- Inside a robot's forearm, this part holds five cable sockets where the harness meets the leads of two motors and the tool.
- Datum: the wrist centre; x forward, z up.
- It mounts on a machined pad that faces sideways, with M4 tapped holes at (-214, -30) and (-214, 8).
- Sockets snap in from behind and need a panel 1.5 mm thick. Windows: two of 19.2 x 11.4 mm (power), two of 19.7 x 8.2 mm (encoder), one of 25.7 x 8.2 mm (tool).
- A motor stands ahead, from x = -154 at its rearmost setting. The forearm's inside ends at about z = ±45.
- Plugs are pushed in and released by hand through the side opening.
- Dry and covered, but the arm moves fast.
- 1,000 a year.

The sockets' ears set the thickness at 1.5 mm. DC01 sheet, laser cut and zinc plated, gives that directly, and since the pad already faces the side opening, no bend is needed.

Only about 60 mm lies between the screws and the motor. The sockets therefore stand in two columns: power at x = -192 and encoder at -169, one pair at z = 10 and one at -26, with the wide tool socket between them at (-181, -8). The thinnest web, between a power and an encoder window, is 3.5 mm. Rows are at least 8 mm apart, which leaves room for fingers on the latches.

The outline is a taut band round windows and screws, with about 3.3 mm of margin at the windows and R5 at the screws. Its front edge ends at x = -155.9, nearly 2 mm short of the motor. The plate is held at one end only, so a hand should back it when a plug goes in.

CAD program (OpenSCAD, mm):

```openscad
// Forearm plug plate, drawn flat: x is the brief's x, y is the brief's z (up), and z = 0 lies on the pad, with +z pointing off it.

$fn = 96;
eps = 0.01;

clear_4 = 4.5;

// the socket's body: wide, high
power = [15.4, 11.2];
encoder = [15.9, 8];
tool = [21.9, 8];
socket_ear = 1.8;
holder_t = 1.5;

window_r = 0.2;
window_rim = 3.5;
screw_rim = 5;

forearm_rib_x = -214;  // the rib that carries the pad
screws = [[forearm_rib_x, -30], [forearm_rib_x, 8]];

// a pair for each motor, then the tool
windows = [
    [power, [-192, 10]],
    [encoder, [-169, 10]],
    [power, [-192, -26]],
    [encoder, [-169, -26]],
    [tool, [-181, -8]]
];

// r is the radius about the centres of the window's corners
module window(connector, at, r = window_r) {
    size = connector + 2 * [socket_ear + 0.1, 0.1];
    translate(at)
        offset(r = r)
            square(size - 2 * [window_r, window_r], center = true);
}

module plug_plate(screws, windows) {
    difference() {
        linear_extrude(holder_t)
            hull() {
                for (spec = windows) window(spec[0], spec[1], window_rim);
                for (p = screws) translate(p) circle(screw_rim);
            }
        translate([0, 0, -eps])
            linear_extrude(holder_t + 2 * eps) {
                for (p = screws) translate(p) circle(d = clear_4);
                for (spec = windows) window(spec[0], spec[1]);
            }
    }
}

plug_plate(screws, windows);
```
